This is the camera head of a toy rover: a dummy that a child snaps onto a neck, nods through about 120° and leaves at any angle. Its pivot, the datum, is a cross barrel on the neck, 4.5 mm thick and 11 mm long, with a hole 2.2 mm wide and 1.2 mm deep in each end and ramps from above that lead to a catch 4.9 mm from the middle. Two eye rings with a 4.32 mm bore press onto its face, 9 mm apart, 8.2 mm above the pivot and 5 mm in front of it. We need 100,000 a year, from a mould without side slides.

The head has to spring over the barrel and then hold by friction, so it is ABS with two ears 1.2 mm thick. They stand 0.09 mm closer together than the barrel is long, and that pinch holds the pose. Pins 2 mm thick on their inner sides end 4.6 mm from the middle. Each ear therefore spreads 0.3 mm over the catch and drops home.

A solid block of 19.4 x 9.8 mm would sink and cool slowly. Six slots from behind, open below, leave fins 1.15 to 1.4 mm thick that look like cooling fins. Each ear continues one of them.

The eyes are 4.4 mm studs, 1.4 mm straight and then domed. The top runs on past the face as a visor.

The mould opens fore and aft and parts through the ears' pins, so neither pins nor studs need a slide.

CAD program (FreeCAD, mm):

```python
"""Head. It looks along +x; the origin lies on its pivot."""

import math

import FreeCAD as App
import Part
from FreeCAD import Vector

WALL = 1.2
DRAFT = 1
SLOPE = math.tan(math.radians(DRAFT))
DRAG = 0.09  # the ears stand this much closer together than the neck's barrel is long; like the eye rings' press fit, it is set at the mould's trial
NECK_HALF = 5.5
HEAD_PIN_D = 2
HEAD_PIN_L = 0.9
HEAD_HALF, HEAD_BACK, HEAD_FACE, HEAD_VISOR, HEAD_LOW, HEAD_HIGH, HEAD_CHIN_R, FIN_PITCH = 9.7, 7.5, 5, 7.8, 3.6, 13.4, 2.4, 3.05
EYE_Y = 4.5
EYE_Z = 8.2
EYE_BORE = 4.4


def polar(r, angle, origin=(0, 0)):
    return origin[0] + r * math.cos(math.radians(angle)), origin[1] + r * math.sin(math.radians(angle))


def outline(start, *steps):
    """A face on XZ. A step is a point (straight), or a list of two points for an arc."""
    edges, here = [], Vector(start[0], 0, start[1])
    for step in [*steps, start]:
        points = [Vector(x, 0, z) for x, z in (step if isinstance(step, list) else [step])]
        curve = Part.Arc if len(points) == 2 else Part.LineSegment
        edges.append(curve(here, *points).toShape())
        here = points[-1]
    return Part.Face(Part.Wire(edges))


def polygon(x, points):
    """A closed wire square to x, through points (y, z)."""
    corners = [Vector(x, y, z) for y, z in points]
    return Part.makePolygon(corners + corners[:1])


def through(face):
    """A face on XZ extruded across the whole head."""
    return face.translated(Vector(0, -11, 0)).extrude(Vector(0, 22, 0))


def turned(placement, *steps):
    """Half the section (radius, height) of a round piece, revolved about the placement's z."""
    piece = outline(*steps).revolve(Vector(0, 0, 0), Vector(0, 0, 1), 360)
    return piece.transformed(placement.toMatrix())


def head_outline(less):
    h, low, high = HEAD_HALF - less, HEAD_LOW + less, HEAD_HIGH - less
    bevel = 2 - less * (2 - math.sqrt(2))
    return [(-h, low), (h, low), (h, high - bevel), (h - bevel, high), (bevel - h, high), (-h, high - bevel)]


def head_section(x):
    """Its upper edges are blended."""
    r, half_turn = 1.5, math.radians(22.5)
    points = [Vector(x, y, z) for y, z in head_outline(abs(x) * SLOPE)]
    edges, here = [Part.LineSegment(points[0], points[1])], points[1]
    for k in range(2, 6):
        corner = points[k]
        back = (points[k - 1] - corner).normalize()
        ahead = (points[(k + 1) % 6] - corner).normalize()
        inward = (back + ahead).normalize()
        start = corner + back * (r * math.tan(half_turn))
        middle = corner + inward * (r / math.cos(half_turn) - r)
        end = corner + ahead * (r * math.tan(half_turn))
        edges += [Part.LineSegment(here, start), Part.Arc(start, middle, end)]
        here = end
    edges.append(Part.LineSegment(here, points[0]))
    return Part.Wire([e.toShape() for e in edges])


def head_slots():
    """Six slots between the fins, open behind and below."""
    slots = []
    for k in range(6):
        y = (k - 2.5) * FIN_PITCH
        ends = []
        for x, w, low, top in (
            (-HEAD_BACK, 0.95, HEAD_LOW - 0.3, HEAD_HIGH - 1.2),
            (HEAD_FACE - 2.2, 0.82, HEAD_LOW - 0.15, HEAD_HIGH - 1.35),
        ):
            ends.append(polygon(x, [(y - w, low), (y + w, low), (y + w, top - (k == 5) * 1.3), (y - w, top - (k == 0) * 1.3)]))
        slots.append(Part.makeLoft(ends, True, True))
    return slots


tip = NECK_HALF - HEAD_PIN_L
head = Part.makeLoft([head_section(x) for x in (-HEAD_BACK, 0, HEAD_VISOR)], True, True)
# the top runs on as a visor; the lower edges are cut back
visor = Part.Face(polygon(HEAD_FACE, [(-8.35, 0), (8.35, 0), *head_outline(1.35)[2:]]))
head = head.cut(visor.extrude(Vector(3, 0, 0)))
head = head.cut(through(outline((HEAD_FACE, 0), (10, 0), (10, 11.1), (HEAD_FACE + 1.2, 11.1), (HEAD_FACE, 9.8))))
head = head.cut(through(outline((2.2 - HEAD_BACK, HEAD_LOW), (-HEAD_BACK - 1, HEAD_LOW), (-HEAD_BACK - 1, HEAD_LOW + 2.8))))
chin = HEAD_FACE - HEAD_CHIN_R, HEAD_LOW + HEAD_CHIN_R
head = head.cut(through(outline((HEAD_FACE, HEAD_LOW), polar(HEAD_CHIN_R, 0, chin), [polar(HEAD_CHIN_R, -45, chin), polar(HEAD_CHIN_R, -90, chin)])))
head = head.removeSplitter()

forward = App.Rotation(Vector(1, 1, 1), 120)  # z to x, x to y
pieces = []
for side in (-1, 1):
    eye = App.Placement(Vector(HEAD_FACE, side * EYE_Y, EYE_Z), forward)
    pieces.append(turned(eye, (0, 0), (EYE_BORE / 2, 0), (EYE_BORE / 2, 1.4), [(1.6, 1.85), (0.9, 2)], (0, 2)))
    # the ears pinch the neck's ends
    ear = outline((-2.3, HEAD_LOW + 0.5), (-1.5, 0), [(0, -1.5), (1.5, 0)], (2.3, HEAD_LOW + 0.5))
    pieces.append(ear.translated(Vector(0, side * (NECK_HALF - DRAG / 2), 0)).extrude(Vector(0, side * WALL, 0)))
    outward = App.Placement(Vector(0, 0, 0), App.Rotation(Vector(1, 0, 0), -90 * side))
    pieces.append(turned(outward, (0, NECK_HALF + 0.2), (HEAD_PIN_D / 2, NECK_HALF + 0.2), (HEAD_PIN_D / 2, tip + 0.08), (HEAD_PIN_D / 2 - 0.16, tip), (0, tip)))
    pieces.append(Part.makeCylinder(0.5, 0.4, Vector(HEAD_FACE, 0, EYE_Z + side * 2.2), Vector(1, 0, 0)))
for piece in pieces:
    head = head.fuse(piece)
head = head.removeSplitter()
for slot in head_slots():
    head = head.cut(slot)

result = head.removeSplitter()
Part.show(result)
```
